- Keeps rain, spray and wash water off a drone's power board. Leads stay plugged in when it is lifted.
- Datum: the frame plate under the board, at the board's centre; x right, y forward.
- Board: 100 x 90 mm, top face at z = 8. Four M3 tapped pillars at x = ±44, y = ±39 end at z = 38.
- It goes in and out through a hatch above, 130 x 114 mm with 8 mm corners.
- Leads to both sides: pairs 10.8 mm wide at y = ±20, up to z = 14.2; leads up to 4 mm thick at y = 0, two of them one above the other on the left, up to z = 18.3.
- Leads to front and rear: 2.5 mm at x = ±28, up to z = 11.6.
- To the rear only: two 6.4 mm leads at x = ±9, below z = 19.
- 200 a year.

Water comes mainly from above, so a hood with an open bottom is enough, and it cannot fill. The skirt ends 0.5 mm above the plate and drains all round.

The hood measures 125 x 109 mm and clears the hatch by 2.5 mm on each side. Its roof rests on the four pillars and takes an M3 screw at each.

The leads leave through notches that are open at the bottom, so the cover lifts straight off without unplugging anything. Each notch is only a little larger than its leads: 12.5 mm wide for the power pairs, 5.5 mm for the leads at y = 0, 3.5 mm for the thin ones and 7.5 mm for the thick ones.

With twelve notches and only 200 pieces a year, a mould would not pay. I print it in PA12 powder, with 1.5 mm walls and the roof's edge rounded to 3 mm.

CAD program (CadQuery, mm):

```python
"""Board cover. A hood that keeps rain, drift and wash water off the board; the leads leave through notches in its skirt, and it drains all round.
z = 0 is the underside of the roof, 38 mm above the frame plate."""

import cadquery as cq

ARM_Z = 325
FRONT_REACH, REAR_REACH = 340, 395  # lengths of the drone's arms; they don't shape the cover
ARMS = [("front right", 1, 1, FRONT_REACH, 1, 88), ("front left", -1, 1, FRONT_REACH, -1, 59),
        ("rear left", -1, -1, REAR_REACH, 1, 81), ("rear right", 1, -1, REAR_REACH, -1, 60)]
CLEAR = {3: 3.4, 4: 4.5, 5: 5.5}
PLATE_GAP = 40
FLOOR_Z = ARM_Z - PLATE_GAP / 2
SPACER_H = 6  # under the board
BOARD_T = 2
BOARD_Z = FLOOR_Z + SPACER_H
BOARD_HOLES = [(x * 44, y * 39) for x in (1, -1) for y in (1, -1)]
ARM_SOCKETS = [(sx * 42, sy * 20) for _, sx, sy, *_ in ARMS]
SIGNAL_SOCKETS = [(sx * 28, sy * 38) for _, sx, sy, *_ in ARMS]
TERMINALS = [(-9, -28), (9, -28)]
COVER, COVER_T, COVER_CORNER, COVER_GAP, PILLAR_H = (125, 109), 1.5, 6, 0.5, 30
COVER_Z = BOARD_Z + BOARD_T + PILLAR_H  # under its roof

high, board = COVER_Z - FLOOR_Z - COVER_GAP, BOARD_Z + BOARD_T - COVER_Z
sides = [(y, 12.5, 7) for _, y in ARM_SOCKETS[1:3]] + [(0, 5.5, 12)]  # place, width, top above the board
ends = [(x, 3.5, 4.5) for x, _ in SIGNAL_SOCKETS[:2]]
leads = [(x, 7.5, 12) for x, _ in TERMINALS]

part = (
    cq.Workplane("XY", origin=(0, 0, -high))
    .rect(*COVER)
    .extrude(high + COVER_T)
    .edges("|Z").fillet(COVER_CORNER)
    .faces(">Z").edges().fillet(2 * COVER_T)
    .faces("<Z").shell(-COVER_T)
)

for plane, along, notches, both in (("YZ", "|X", sides, True), ("XZ", "|Y", ends, True), ("XZ", "|Y", leads, False)):
    for at, wide, top in notches:
        notch = (
            cq.Workplane(plane)
            .center(at, board + top - high / 2)
            .box(wide, high, 2 * COVER[0], centered=(True, True, both))
            .edges(along).fillet(1.5)
        )
        part = part.cut(notch)

result = (
    part.faces(">Z").workplane(origin=(0, 0, COVER_T))
    .pushPoints(BOARD_HOLES)
    .hole(CLEAR[3])
)
```
